An orthosis hinge needs its open side closed by a part that supports the outer ends of the stop pins and shows the angle setting. We build 300 a year.

Datum: elbow axis; upper arm along +y; z = 0 at this part's inner face, positive toward the hinge.

- It lies on a fork arm 23 mm wide that ends at y = 45, held by M4 screws at y = 28.5 and 37.5.
- An 8 mm pivot sleeve passes through and ends at z = −2.0. A cover seats on that end, so this part must stay below it.
- 3 mm range pins at −90° to −15° and 30° to 180° from +x, every 15°: multiples of 30° on radius 13, others on 9.2. Their far seats may lie 0.3 mm out of line. Load here: up to 680 N.
- A fixed 3 mm spigot at (12.5, 0.5) sets this part's angle: 500 N.
- A 24 mm wide link swings from −y through −x by 130° and must not touch it outside radius 16.5. At this part's height the link begins 12.6 mm or more from the axis, measured along the link. A mark on its centre line points to the angle.
- The cover hides everything within radius 14.
- Sweat.

With the sleeve ending 2.0 mm beyond the inner face, a 1.9 mm sheet leaves 0.1 mm for the cover to clear. A range pin then bears with 680 / (3 × 1.9) = 119 MPa, which tempered 420 stainless takes. Stock sheet is 2 mm, which would leave the cover nothing, so it is ground to 1.9 mm. The outline is cut from sheet, and the pin holes are reamed.

Range pin holes are 3.13 mm, so a pin can lean into a seat that is out of line. The spigot's hole is 3.03 mm, because it sets the plate's angle.

The head is a 32 mm disc. The edge beside the link stands 1.5 mm back from it at full flexion, which leaves room for a 2 mm radius at the root of the neck. The neck is 12.7 mm wide there. Its stress is estimated at 300 to 490 MPa against a yield of 600, so it is the first place to test.

Nine ticks, one every 15°, are engraved at the rim, outside the cover.

CAD program (FreeCAD, mm):

```python
"""Dial plate. Its inner face lies at z = 9.38 here, not at 0, and its outer face at 7.48; +z still points toward the hinge."""

import math
import FreeCAD as App
import Part
from FreeCAD import Vector

MOST_FLEXION = 130
LINK_W = 24
LINK_TOP = 15
NECK_STEP = 1  # the link thins to a tongue inside the hinge, and its neck stands so far above that
TONGUE_T = 4
NECK_BLEND = 6
WASHER_T = 0.5
END_PLAY = 0.12  # kept small, so that the tongue hardly tilts on its washers
CHEEK_D = 32
PLATE_T = 1.9
PLATE_GAP, PLATE_NECK_R = 1.5, 2  # its edge stands back from the link at full flexion, which leaves room to round its neck
LEAD_IN = 0.3
TONGUE_TOP = LINK_TOP - NECK_STEP
TONGUE_UNDER = TONGUE_TOP - TONGUE_T
FORK_UNDER = TONGUE_UNDER - WASHER_T - END_PLAY
PLATE_UNDER = FORK_UNDER - PLATE_T
PIVOT_D = 8
POCKET_R = 2.5
STOP_STEP = 15
EXTENSION_STOPS = (-2 * STOP_STEP, *range(STOP_STEP, 91, STOP_STEP))  # the first parks the pin
FLEXION_STOPS = tuple(range(0, MOST_FLEXION + STOP_STEP, STOP_STEP))  # the last parks the pin
STOP_RINGS = (13, 9.2)  # radii
PIN_D = 3
PIN_HOLE = 3.13  # this plate and the pins' far seats are reamed apart: a range pin has the play to lean into line, and still bears in both
STOP_D = 4
SPIGOT_HOLE = 3.03  # close, as the spigot clocks the dial plate
TICK_L, TICK_W, TICK_DEEP = 1, 0.15, 0.3  # one at each step of the stops
ARM_W, ARM_L = 23, 45
UPPER_BAR_SCREWS = (28.5, 37.5)  # they clamp the dial plate too
M4_CLEAR = 4.3


def polar(radius, angle):
    return radius * math.cos(math.radians(angle)), radius * math.sin(math.radians(angle))


def line(start, end):
    return Part.LineSegment(start, end).toShape()


def round_arc(start, centre, end):
    """The shorter arc from start to end."""
    radius = (start - centre).Length
    toward = (start + end) * 0.5 - centre
    middle = centre + toward * (radius / toward.Length)
    return Part.Arc(start, middle, end).toShape()


def stop_hole(limit, end):
    """In the fork's frame: where a range pin meets that end of the curved slot in the link's tongue at a flexion of limit."""
    return polar(STOP_RINGS[limit // STOP_STEP % 2], {"extension": 0, "flexion": 180}[end] - limit)


def stop_holes():
    return [stop_hole(limit, "extension") for limit in EXTENSION_STOPS] + [stop_hole(limit, "flexion") for limit in FLEXION_STOPS]


def pin_hole():
    """For the fixed spigot: the 4 mm stop pin that carries it meets the slot's end with the arm straight."""
    larger = (STOP_D - PIN_D) / 2
    return STOP_RINGS[0] - larger, larger


def upper_bar_screws():
    return [(0, y) for y in UPPER_BAR_SCREWS]


def plate_outline():
    """A round head with an arm along +y, cut back where the link lies at full flexion."""
    head, side = CHEEK_D / 2, ARM_W / 2

    # blend from the head to the arm
    blend = Vector(side + NECK_BLEND, math.sqrt((head + NECK_BLEND) ** 2 - (side + NECK_BLEND) ** 2), 0)
    blend_head = blend * (head / (head + NECK_BLEND))
    blend_arm = Vector(side, blend.y, 0)

    # the link's directions in the fork's frame at full flexion
    across = Vector(*polar(1, 180 - MOST_FLEXION), 0)
    along = Vector(*polar(1, 270 - MOST_FLEXION), 0)
    edge = LINK_W / 2 + PLATE_GAP
    inset = edge - PLATE_NECK_R
    neck = across * inset + along * math.sqrt((head + PLATE_NECK_R) ** 2 - inset ** 2)
    neck_head = neck * (head / (head + PLATE_NECK_R))
    neck_edge = neck + across * PLATE_NECK_R
    arm_corner = Vector(-side, (edge + side * across.x) / across.y, 0)

    # rounded end of the arm
    x, y = side - POCKET_R, ARM_L - POCKET_R
    return Part.Face(Part.Wire([
        round_arc(blend_head, blend, blend_arm),
        line(blend_arm, Vector(side, y, 0)),
        round_arc(Vector(side, y, 0), Vector(x, y, 0), Vector(x, ARM_L, 0)),
        line(Vector(x, ARM_L, 0), Vector(-x, ARM_L, 0)),
        round_arc(Vector(-x, ARM_L, 0), Vector(-x, y, 0), Vector(-side, y, 0)),
        line(Vector(-side, y, 0), arm_corner),
        line(arm_corner, neck_edge),
        round_arc(neck_edge, neck, neck_head),
        Part.Arc(neck_head, Vector(0, -head, 0), blend_head).toShape(),
    ]))


def ticks():
    """The angle scale in the fork's frame: the direction of each tick."""
    return [270 - flexion for flexion in range(0, MOST_FLEXION, STOP_STEP)]


def hole(diameter, x, y):
    return Part.makeCylinder(diameter / 2, PLATE_T + 2, Vector(x, y, PLATE_UNDER - 1))


plate = plate_outline().translated(Vector(0, 0, PLATE_UNDER)).extrude(Vector(0, 0, PLATE_T))

holes = [hole(PIN_HOLE, x, y) for x, y in stop_holes()]
holes.append(hole(SPIGOT_HOLE, *pin_hole()))
holes += [hole(M4_CLEAR, x, y) for x, y in upper_bar_screws()]
holes.append(hole(PIVOT_D, 0, 0))
plate = plate.cut(holes)
plate = plate.cut(Part.makeCone(PIVOT_D / 2, PIVOT_D / 2 + LEAD_IN, LEAD_IN, Vector(0, 0, FORK_UNDER - LEAD_IN)))

tick = Part.makeBox(
    TICK_L + TICK_W, TICK_W, TICK_DEEP,
    Vector((CHEEK_D - TICK_L) / 2 - (TICK_L + TICK_W) / 2, -TICK_W / 2, PLATE_UNDER),
)
plate = plate.cut([tick.rotated(Vector(0, 0, 0), Vector(0, 0, 1), angle) for angle in ticks()])

result = plate
Part.show(result)
```
